- Carries a 4.6 kg wire feeder behind and above a welding robot's elbow.
- Datum: the elbow axis and the robot's mid-plane, forearm level.
- Mounting: a flat pad on the elbow's left, 36 left of the mid-plane. Three M8 threads lie at 72 forward and 58 up, 96 and 26, 106 and 76.
- Feeder: its underside is 154 up, from 204 to 16 behind the axis. Two M6 screws enter it from below, 4 left, at 170 and 50 behind; two more, 50 right, also hold a stay.
- The lower arm swings past on the right, so nothing may lie beyond 85 right.
- Welding lines and motor leads cross from the middle to the left about 100 up, at 0 to 30 forward, just ahead of the feeder. A twin conduit clamp hangs 40 forward, 48 right, on one M6.
- The forearm's roll tube turns about a line 200 up on the mid-plane. Its rubber collar, 96 across, lies 48 to 52 forward and dips to 152 up; a lead coiled round the tube ahead of it dips about as low when it opens. That lead is tied down at 87 forward, 64 right, and so is its plug pair, crosswise at 9 forward, 8 right.
- The elbow's motor, 100 square about the axis, stands out to the left from 3 left; its top is 50 up.
- The base drive swings it all with up to 820 N m. The arm sways at about 8 Hz; the feeder must not join in.
- Spatter. 3,000 a year.

Only the left side is free for a support, so one plate does it all: a shelf under the feeder and a single cheek bent down onto the pad. The feeder's middle hangs about 200 mm behind the screws, which makes stiffness the hard part. I take 8 mm S355MC. By estimate the first mode is then near 21 Hz, well above the arm's 8, and the stress near 120 MPa; both are to be tested.

A laser cuts every hole and the outline, all but one notch, and one bend with a 12 mm inside radius suits the thick plate in this cold-forming grade; common S355 wants 16 mm. The notch, 30 mm deep and 58 wide in the shelf's front edge, lets the collar and the coil turn. It comes within 4 mm of the bend, which would be misshapen there if the notch were already open, so it is milled out after bending. The shelf ends 74 mm right of the mid-plane, clear of the arm.

The cables get a window in the cheek, 76 × 40 mm with round ends, so that no corner starts a crack or cuts a sleeve. Ahead of the feeder the shelf carries the conduit clamp, runs out in a narrow tongue, and has five holes for cable ties. Edges are brushed round before powder coating.

CAD program (build123d, mm):

```python
"""Feeder bracket, drawn upside down: x forward, y to the right, z down, from the mid-plane at the feeder's underside, 154 above the elbow axis."""

from typing import NamedTuple
from build123d import *

CLEAR = {3: 3.4, 4: 4.5, 5: 5.5, 6: 6.6, 8: 9, 10: 11}
SHEET_BREAK = 0.3
NECK_LEFT = 36
FEEDER_BRACKET_SCREWS = [(72, 58), (96, 26), (106, 76)]
SHELF_Z = 154
SHELF_X = (-243, 66)
ELBOW_HOLDER = (40, -48)
CHEEK_WINDOW = (40, 36, 14, 56)  # the cables' way through the feeder bracket: height, straight length, x, depth under the shelf
COIL_X = (59, 95)
COIL_TIE_Y = -64
WRIST_PLUG_X = 9
FEEDER_Y = (-74, 100)
STAY_SCREWS, FEEDER_SCREWS = ([(x, y) for x in (-170, -50)] for y in (-50, 4))
SHELF_SHEET = 8
SHELF_BEND = 12


def outline(corners):
    """A face within straight edges; a third number rounds that corner."""
    face = Face(Wire.make_polygon([(*c[:2], 0) for c in corners]))
    for x, y, radius in (c for c in corners if len(c) == 3):
        face = face.fillet_2d(radius, [face.vertices().sort_by_distance((x, y, 0))[0]])
    return face if face.normal_at().Z > 0 else -face


def box_corners(x0, x1, y0, y1, radius):
    return [(x0, y0, radius), (x1, y0, radius), (x1, y1, radius), (x0, y1, radius)]


def disc(d, x=0, y=0):
    return Face(Wire.make_circle(d / 2, Plane((x, y, 0))))


def slot(d, travel, x, y):
    a, b, r = x - travel / 2, x + travel / 2, d / 2
    return Face(Wire([Edge.make_line((a, y - r), (b, y - r)), Edge.make_three_point_arc((b, y - r), (b + r, y), (b, y + r)),
                      Edge.make_line((b, y + r), (a, y + r)), Edge.make_three_point_arc((a, y + r), (a - r, y), (a, y - r))]))


def pierced(face, *openings):
    return face.cut(*openings).faces()[0]


class Sheet(NamedTuple):
    """A web on z = 0. Each flange (side, face) folds up from the web's +y or -y edge; its face is drawn in (x, height). radius: inside the bends."""
    thickness: float
    web: Face
    flanges: tuple = ()
    radius: float = 0


def bend_line(sheet, side, face):
    """Where a flange leaves the web: y, x from, x to."""
    root, box = face.edges().sort_by(Axis.Y)[0].bounding_box(), sheet.web.bounding_box()
    return round(box.max.Y if side > 0 else box.min.Y, 3), round(root.min.X, 3), round(root.max.X, 3)


def brushed_leg(face, thickness, bends):
    """A flat leg with its cut edges, but not those of round holes, broken on both sides, except where it runs on into the bends (x from, x to, y from, y to)."""
    tabs = [outline([corner[:2] for corner in box_corners(*bend, 0)]) for bend in bends]
    leg = Solid.extrude(face.fuse(*tabs).faces()[0], (0, 0, thickness))
    leg = leg.chamfer(SHEET_BREAK, None, [edge for edge in leg.faces().filter_by(Axis.Z).edges() if not edge.is_closed])
    return leg.cut(*(Solid.extrude(tab, (0, 0, thickness)) for tab in tabs))


def feeder_bracket_sheet():
    """Its one cheek carries the feeder."""
    bend, (x0, x1) = SHELF_SHEET + SHELF_BEND, SHELF_X
    y0, y1 = SHELF_BEND - NECK_LEFT, -FEEDER_Y[0]
    tip, tongue = COIL_X[1] + 5, -COIL_TIE_Y - 10
    front = [(x1, -20, 3), (36, -20, 6), (36, 38, 6), (x1, 38, 3), (x1, tongue, 4), (tip, tongue, 4), (tip, y1, 4)]
    ties = [(COIL_X[1] - 8, -COIL_TIE_Y)] + [(WRIST_PLUG_X + k * 12, y) for k in (-1, 1) for y in (-4, 28)]
    shelf = pierced(outline([(x0, y0, 6), (x1, y0), *front, (x0, y1, 6)]), *(disc(CLEAR[6], x, -y) for x, y in [*STAY_SCREWS, *FEEDER_SCREWS, ELBOW_HOLDER]),
                    *(disc(CLEAR[6], *p) for p in ties))
    cheek = outline([(-200, bend), (x1, bend), (x1, 28, 12), (122, 60, 10), (122, 100, 10), (108, 142, 10), (80, 142, 10), (54, 100, 30), (-24, 100, 30), (-200, 50, 8)])
    cheek = pierced(cheek, slot(*CHEEK_WINDOW), *(disc(CLEAR[8], x, SHELF_Z - z) for x, z in FEEDER_BRACKET_SCREWS))
    return Sheet(SHELF_SHEET, shelf, ((-1, cheek),), SHELF_BEND)


sheet = feeder_bracket_sheet()

t, r, bends = sheet.thickness, sheet.radius, []
with BuildPart() as piece:
    for side, face in sheet.flanges:
        y, x0, x1 = bend_line(sheet, side, face)
        edge = outline([(x0, 0), (x1, 0), (x1, t), (x0, t)])
        revolve(Plane.XZ.offset(-y) * edge.chamfer_2d(SHEET_BREAK, SHEET_BREAK, edge.vertices()), Axis((0, y, t + r), (side, 0, 0)), 90)
        add(Plane.XZ.offset(min(-y - side * r, -y - side * (t + r))) * brushed_leg(face, t, [(x0, x1, r, t + r)]))
        bends.append((x0, x1, y, y + side * t))
    add(brushed_leg(sheet.web, t, bends))

result = piece.part
```
